Design the arm that joins one motor of a 20 kg hexacopter to its body. Measured from the arm's inner end, two 8 mm wide clamps with 22 mm seats grip it at 7.2 and 34.3 mm, the motor's axis is at 328 mm, and the motor mount's 22 mm socket runs from 292 mm to a shoulder at 311 mm. A 3 mm dowel enters from below, leaning 4 degrees from square because the arm rises outward: its line crosses the tube's axis at 8.2 mm and the underside at 7.4 mm. An M3 screw enters from the right, looking outward, at 298 mm. Three motor leads pass inside, with plugs that are 16.4 mm wide side by side; a rubber grommet, bought to suit, closes each end with a 1 mm rim. The motor pulls up with 48 N, and a hard landing throws it down with about 90 N. 1,200 a year.

Bending at the outboard clamp and room for the plugs decide this piece. Drawn 7075 tube, 22 mm outside with a 20 mm bore, passes the plugs and leaves space for a grommet's wall around them.

The landing load gives 90 N × 290 mm / 331 mm³ = 79 MPa, against a yield of 503 MPa. Under full thrust the motor's end rises about 1.5 mm. A thicker wall would add mass where strength isn't short; as it is, the arm weighs 57 g.

It is sawn to 310 mm, which leaves 1 mm before the mount's shoulder for the grommet's rim. Two 3.1 mm holes are drilled in a jig, each through one wall only. One takes the dowel and follows its 4 degree lean; the other, a quarter turn round, takes the screw that sets the motor upright. Anodising finishes it.

CAD program (build123d, mm):

```python
"""Arm tube."""

import math
from functools import cache
from build123d import *

UP = (Align.CENTER, Align.CENTER, Align.MIN)


def cos(degrees):
    return math.cos(math.radians(degrees))


DIHEDRAL = 4
ARM_REACH = 400  # from the point where the arms' axes meet to a motor's axis
TUBE_D, TUBE_BORE = 22, 20
TUBE_START, TUBE_L = 72, 310
CLAMP_AT = (79, 106)
ARM_PIN_D = 3
ARM_PIN_HOLE = ARM_PIN_D + 0.1
INNER_PIN, OUTER_PIN = (1, 0), (1, 2)  # off centre, so that a cradle fits only its own place, the right way round
PIN_PLACES = [(r + x, y) for r, (x, y) in zip(CLAMP_AT, (INNER_PIN, OUTER_PIN))]
ARM_PIN_Z = PIN_PLACES[0][0] / cos(DIHEDRAL) - TUBE_START
INDEX_X = -30  # a screw through the collar into the tube sets the motor upright
INDEX_Z = ARM_REACH + INDEX_X - TUBE_START


def tube(outside, bore, length):
    with BuildPart() as piece:
        with BuildSketch():
            Circle(outside / 2)
            Circle(bore / 2, mode=Mode.SUBTRACT)
        extrude(amount=length)
    return piece.part


@cache
def make_arm_tube():
    """x points down. One hole takes the inner cradle's dowel, the other the mount's index screw."""
    with BuildPart() as arm:
        add(tube(TUBE_D, TUBE_BORE, TUBE_L))
        with Locations(Pos(0, 0, ARM_PIN_Z) * Rot(0, 90 + DIHEDRAL, 0), Pos(0, 0, INDEX_Z) * Rot(90, 0, 0)):
            Cylinder(ARM_PIN_HOLE / 2, TUBE_D, align=UP, mode=Mode.SUBTRACT)
    return arm.part


result = make_arm_tube()
```
